The hood round our finger cutters is open at the top, and this part closes it. It must come off whenever the cutters are changed, because the spanners for their nut reach in from above.

The hood's 3 mm wall has three sides. Seen from the spindle's axis, its outside lies 89 mm to the left and right and 107 mm behind; the front is open and the side walls end 57 mm before the axis. The two rear corners have an outside radius of 7.5 mm. Four lugs sit flush with the top edge, each 8 mm thick with an M6 thread, 76 mm either side of the axis, 35 mm before it and 80 mm behind it.

The spindle's end can rise to 6 mm below the top edge. A saw guard stands 93 mm to the left, its top 59 mm below the hood's top edge. Only chips and dust strike the part. 150 machines a year take one each.

A flat plate does this job: 178 x 164 mm, cut to the hood's own outline. A short lip folded down outside the wall would end above the saw guard, but it would add bends for nothing, as the screws already keep the plate in place. Anything hanging inside over the spindle would use up the 6 mm above its end.

The rear corners are rounded to 7.5 mm, so they follow the hood's bends and no sharp corner sticks out. The front edge ends level with the side walls.

Four 6.6 mm holes match the lugs, and M6 screws hold it. With those out, the plate lifts straight off and the nut is open to the spanners.

It is laser cut from 3 mm S235, the same sheet as the wall, needs no bending, and is painted.

The model, in build123d:

```python
"""Hood roof."""

from build123d import *

HOOD_W = 178
HOOD_Y = (-57, 107)
HOOD_T = 3
ROOF_LUG = 20
ROOF_LUG_Y = (-35, 80)
CLEAR = {4: 4.5, 5: 5.5, 6: 6.6, 8: 9, 10: 11, 12: 13.5}
RIGHT = (1, 0, 0)
BACK = (0, 1, 0)
UP = (0, 0, 1)
CUT = Mode.SUBTRACT
STANDING = (Align.CENTER, Align.CENTER, Align.MIN)


def span(size, middle=0):
    return middle - size / 2, middle + size / 2


def grid(xs, ys, zs):
    """Every point of these coordinates, each a number or several."""
    xs, ys, zs = (v if isinstance(v, (tuple, list)) else (v,) for v in (xs, ys, zs))
    return [(x, y, z) for x in xs for y in ys for z in zs]


def facing(point, way, across=None):
    """A place whose z points along way, and whose x along across."""
    return Plane(origin=point, z_dir=way, x_dir=across or (BACK if way[0] else RIGHT)).location


ROOF_AT = span(HOOD_W - 2 * HOOD_T - ROOF_LUG), ROOF_LUG_Y


def block(xs, ys, zs, mode=Mode.ADD):
    with Locations((min(xs), min(ys), min(zs))):
        Box(*(abs(b - a) for a, b in (xs, ys, zs)), align=Align.MIN, mode=mode)


def bosses(points, way, d, length, mode=Mode.ADD):
    with Locations(*[facing(p, way) for p in points]):
        Cylinder(d / 2, length, align=STANDING, mode=mode)


def holes(points, way, d, depth):
    bosses(points, way, d, depth, CUT)


with BuildPart() as roof:
    block(span(HOOD_W), HOOD_Y, (0, HOOD_T))
    fillet(roof.edges().filter_by(Axis.Z).group_by(Axis.Y)[-1], 2.5 * HOOD_T)
    holes(grid(*ROOF_AT, 0), UP, CLEAR[6], HOOD_T)

result = roof.part
```
